- Turns a drone's rudder when the servo's pushrod pulls or pushes.
- Datum: the hinge axis, with y aft and z toward the pushrod's side.
- The rudder is hollow: a round nose of 9 mm radius, then flat flanks to an edge 88 mm aft. Its skins are 0.5 mm thick.
- An 8 mm carbon axle runs along the hinge.
- The skin on the pushrod's side has a slot 5 mm wide, from the nose to y 16.
- The rod's ball link takes an M3 screw. Its centre belongs at y -4.2, z 21.6, to match a 22 mm servo arm. The ball is 6 mm wide and is screwed against the horn's side.
- Servo stall torque is 2.4 N·m. The arm leans 15° from square to the rod and swings 25° each way, so up to 2.4 / (0.022 × cos 40°) = 142 N in the rod, both ways.
- Outdoors, 60 a year.

The rod's 142 N has to reach both the skins and the axle without play. A flat plate does that if it is also a rib: its outline follows the inside of the rudder with 0.12 mm for glue, and an 8.2 mm hole takes the axle.

I laser-cut it from 3 mm 6061-T6, tap the eye M3 and anodise it. It passes the 5 mm slot with 1 mm on each side.

The lug leans slightly forward to the ball's position, 22 mm from the hinge, so rudder and servo arm turn by equal angles. It is broad at the foot and ends in a 9 mm eye. Where it leaves the skin it is about 16 mm wide and carries at most 142 N × 12.6 mm = 1.8 N·m. That is 14 MPa. The ball sits 4.5 mm from the plate's middle, so the rod also twists the lug and bends it sideways, which brings it to about 50 MPa just below the eye. 6061-T6 yields at 240 MPa, so thread and gluing area set the thickness, not strength.

The plate stops 62 mm behind the hinge, before the section gets too thin to be useful.

CAD program (CadQuery, mm):

```python
"""Rudder horn."""

import math
import cadquery as cq

SKIN = 0.5
BOND = 0.12
RUDDER_NOSE, RUDDER_CHORD = 9, 88
AXLE_D = 8
SERVO_ARM, HORN_T, HORN_LEAN = 22, 3, 15
ROD_TILT = 4


def flap_section(nose, chord, inset=0.0):
    """A round nose on the hinge, with flat flanks to the trailing edge."""
    slope = math.asin((nose - 0.5) / chord)
    r = nose - inset
    y, z = r * math.sin(slope), r * math.cos(slope)
    end = chord * 0.7  # the horn stops short of the trailing edge
    half = (r / math.sin(slope) - end) * math.tan(slope)
    return (
        cq.Workplane("YZ")
        .moveTo(y, z)
        .threePointArc((-r, 0), (y, -z))
        .lineTo(end, -half)
        .lineTo(end, half)
        .close()
    )


thick = HORN_T
lean = math.radians(HORN_LEAN - ROD_TILT)
eye = (-SERVO_ARM * math.sin(lean), SERVO_ARM * math.cos(lean))

body = flap_section(RUDDER_NOSE, RUDDER_CHORD, SKIN + BOND).extrude(thick / 2, both=True)
lug = (
    cq.Workplane("YZ")
    .polyline([(-6, 0), (eye[0] - 4, eye[1]), (eye[0] + 4, eye[1]), (16, 0)])
    .close()
    .extrude(thick / 2, both=True)
)
boss = cq.Workplane("YZ").center(*eye).circle(9 / 2).extrude(thick / 2, both=True)
eye_hole = cq.Workplane("YZ").center(*eye).circle(3 / 2).extrude(thick, both=True)  # M3
axle_hole = cq.Workplane("YZ").circle((AXLE_D + 0.2) / 2).extrude(thick, both=True)

result = body.union(lug).union(boss).cut(eye_hole).cut(axle_hole)
```
